Along each side of a roller conveyor a plastic strip keeps boxes from wandering off. This bar is the strip's backbone.

Datum: the bar's entry end.

- The guide runs 1,720 mm.
- Two 12 mm rods meet the bar's back square on, 120 and 1,650 mm from the datum. Each has an M6 thread in its end.
- The strip is 36 mm high and is slotted to suit the bar. It needs at least 7 mm of plastic above and below it, and its screw heads must lie under the sliding face.
- A box pushes sideways with 4.4 N at most, its friction on the rollers. The guide may give 20 mm.
- A resting hand: 100 N down, anywhere.
- Two a conveyor, 100 a year.

The rods leave 1,530 mm of free span, so stiffness sets the thickness. A flat bar 20 mm high and 6 mm thick bends by 4.4 × 1,530³ / (48 × 70,000 × 360) = 13 mm under the box's push, even without help from the plastic. At 5 mm thick it would be 23 mm, over the limit.

The height serves the resting hand: 100 × 1,530 / 4 = 38 N m on 400 mm³ is 96 MPa, which 6063-T6 takes. It also leaves the strip 8 mm of plastic above and below.

The strip slides on from one end, so the bar stays a plain rectangle over its whole length. The only features are two 6.6 mm holes for the M6 screws that draw it on the rods. It is sawn from stock flat bar and drilled in a jig.

The model, in CadQuery:

```python
"""Guide bar."""

import cadquery as cq

GUIDE_ENDS = (-220, 1500)
CLAMPS_AT = (-100, 1430)
CLEAR = {3: 3.4, 4: 4.5, 5: 5.5, 6: 6.6, 8: 9, 10: 11, 12: 13.5, 16: 17.5}


def guide_bolts():
    return [y - GUIDE_ENDS[0] for y in CLAMPS_AT]


bar = (
    cq.Workplane("XY")
    .rect(6, 20)
    .extrude(GUIDE_ENDS[1] - GUIDE_ENDS[0])
    .faces(">X")
    .workplane(origin=(0, 0, 0))
    .pushPoints([(0, z) for z in guide_bolts()])
    .hole(CLEAR[6])
)

result = bar
```
